- Straight guide on which both fingers of a gripper roll; 1,500 a year, uncovered, indoors.
- Datum: mid-length, centre, underside; mm.
- Seat: flat, 15 wide, with M4 threads at x ±19 and ±49, and 4 mm pins at x ±34 standing 3.5 proud. The seat is aluminium.
- Rollers: crossed at 45°, 3 in diameter, centres at y ±7.3, z 7.25, preloaded by 0.002. They run between x 18 and 60 on both sides of the middle.
- The fingers bridge the rail with a tunnel 15.2 wide and 10.3 high.
- The plates on the fingers' outer ends, which reach down to z 10.3, must be stopped at x ±77.25.
- Estimated worst load on one roller: 440 N.

A 440 N line contact on a 3 mm roller needs hard steel, and an uncovered rail shouldn't rust. I mill it from 420 stainless, harden it to 55 HRC, then grind base and raceways. At that hardness a roller may carry 1,200 N.

The rail is 164 x 14 x 10 mm, which leaves 0.3 mm under the fingers' roof. Each side has a 90-degree vee with a 0.5 mm relief at its root for the grinding wheel. Between the roots 10.4 mm remains, so the 8 mm counterbores leave walls of 1.2 mm. They are 4.5 mm deep and sink the M4 heads below the top.

One pin fits a round hole and the other a 6 mm slot, because aluminium and steel grow differently with heat. An M2.5 thread at x ±79.5 takes a cap screw whose 4.5 mm head is the end stop.

The part in CadQuery (millimetres):

```python
"""Rail."""

import math
import cadquery as cq

CLEAR = {2: 2.4, 2.5: 2.9, 3: 3.4, 4: 4.5}  # ISO 273 clearance holes
LEAD_IN = 0.3
ROOT_R = 0.5  # in the corners of hardened pieces
STROKE = 64  # of both fingers together
OVERTRAVEL = 0.25  # of each finger, so that tolerances don't shorten the stroke
RAIL_Z = 101
RAIL_L, RAIL_W, RAIL_H = 164, 14, 10
RAIL_SCREWS = [-49, -19, 19, 49]
RAIL_BORE_D, RAIL_BORE_DEEP = 8, 4.5
PIN_X = 34
PIN_D = 4
PIN_DEEP = 4.5
PIN_FREE = PIN_D + 0.02
PIN_SLOT = 6  # the rail's second hole is a slot, which takes up pitch error and heat
FINGER_L = 42
END_T = 1.5
SIDE_GAP = 0.6
ROLLER_D = 3
ROLLER_Z = 108.25
PRELOAD = 0.002  # the raceways are measured, and take the gauge of rollers that is so much larger
ROLLER_Y = (RAIL_W + SIDE_GAP) / 2
VEE = (ROLLER_D - PRELOAD) / math.sqrt(2)  # from a roller's centre to the root of its groove
RELIEF_W = 0.5  # at that root, for the grinding wheel
STOP_X, STOP_DEEP = STROKE / 2 + OVERTRAVEL + FINGER_L + 2 * END_T + 4.5 / 2, 6  # M2.5 heads, 4.5 across, end the opening


def raceways(z, outward):
    """Both vees about the rollers' centres, as (Y, Z): the rail's, or with outward the finger's."""
    grooves = cq.Workplane("YZ")
    for s in (-1, 1):
        way = s if outward else -s
        root = s * ROLLER_Y + way * VEE
        grooves = grooves.polyline([
            (s * ROLLER_Y, z + VEE),
            (root - way * RELIEF_W / 2, z + RELIEF_W / 2),
            (root, z + RELIEF_W / 2),
            (root, z - RELIEF_W / 2),
            (root - way * RELIEF_W / 2, z - RELIEF_W / 2),
            (s * ROLLER_Y, z - VEE),
        ]).close()
    return grooves


grooves = raceways(ROLLER_Z - RAIL_Z, outward=False).extrude(RAIL_L / 2, both=True)
pins = (
    cq.Workplane("XY")
    .moveTo(PIN_X, 0).circle(PIN_FREE / 2)
    .moveTo(-PIN_X, 0).slot2D(PIN_SLOT, PIN_FREE)
    .extrude(PIN_DEEP)
)

rail = (
    cq.Workplane("XY")
    .box(RAIL_L, RAIL_W, RAIL_H, centered=(True, True, False))
    .edges("|X and >Z").chamfer(LEAD_IN)
    .cut(grooves)
    .faces(">Z").workplane(origin=(0, 0, RAIL_H))
    .pushPoints([(x, 0) for x in RAIL_SCREWS])
    .cboreHole(CLEAR[4], RAIL_BORE_D, RAIL_BORE_DEEP)
)
rail = (
    rail.edges("%CIRCLE").edges(cq.selectors.RadiusNthSelector(-1)).edges("<Z")
    .fillet(ROOT_R)
    .faces(">Z").workplane(origin=(0, 0, RAIL_H))
    .pushPoints([(-STOP_X, 0), (STOP_X, 0)])
    .hole(2.5, STOP_DEEP)
    .cut(pins)
)
rail = (
    rail.faces("<Z").edges()
    .filter(lambda e: abs(abs(e.Center().x) - PIN_X) < PIN_SLOT)
    .chamfer(LEAD_IN)
)

result = rail
```
